Two of these go into each coaxial device, so 40,000 a year. Each holds a centre contact on the axis of a 50 ohm line.

Datum is the inner end face, which rests against a metal cartridge; outward is positive. The metal seat around the part is 10.0 mm in diameter. The contact is 3.04 mm in diameter and starts at +0.7. It has a 3.7 mm collar from +5.9 to +6.5, and a washer closes the stack at +6.5. The collar must stop against your part when the contact is pushed inward, and should upset the impedance as little as possible.

Inside the contact a sprung plunger, 2.14 mm in diameter, pushes inward with up to 1.9 N. Its 1.6 mm stem has to pass through your part and reach 0.2 mm beyond the datum, but the plunger must not fall out before the cartridge is in. Its shoulder works at +1.1 and needs up to 0.5 mm of travel inward. Temperature -40 to about +70 C.

PTFE fits the given diameters: 10.0 over 3.04 mm at a permittivity near 2.05 gives 50 ohms. It also stays tough and low in loss over the whole temperature range. The part is turned from rod.

The outside is 10.1 mm, a light press in the seat, with a small lead-in at the outer end. The bore is 3.0 mm, so it grips the contact by 0.04 mm.

The inner end keeps a floor 0.6 mm thick with a 1.8 mm hole. The stem passes with 0.1 mm a side, while the 2.14 mm plunger is caught. The floor's inner face at +0.6 leaves the shoulder its 0.5 mm of travel.

Solid PTFE round the collar would drop the line to about 42 ohms. A recess 7.0 mm wide and 0.6 mm deep puts air there and brings it to about 54. The recess floor at +5.9 is the collar's stop.

The model, in CadQuery:

```python
"""Insulator."""

import cadquery as cq

EDGE = 0.3
PRESS = 0.1
BEAD_SEAT = 10.0
BEAD_D, BEAD_BORE, BEAD_L = BEAD_SEAT + PRESS, 3.0, 6.5  # 50 ohm in PTFE
KEEPER_BORE, KEEPER_T = 1.8, 0.6  # the insulator's floor keeps the plunger in its well
RECESS_D = 7.0
COLLAR_L = 0.6
BEAD = [(BEAD_D, 0), (BEAD_D, BEAD_L - EDGE), (BEAD_D - EDGE, BEAD_L)]


def half_section(profile):
    """The area between a profile and the axis."""
    points = [(0, profile[0][1]), *[(d / 2, z) for d, z in profile], (0, profile[-1][1])]
    return cq.Workplane("XZ").polyline(points).close()


bead = (
    half_section(BEAD)
    .revolve(360, (0, 0, 0), (0, 1, 0))
    .faces(">Z")
    .workplane()
    .cboreHole(BEAD_BORE, RECESS_D, COLLAR_L, BEAD_L - KEEPER_T)
    .faces(">Z")
    .workplane()
    .hole(KEEPER_BORE)
)

result = bead
```
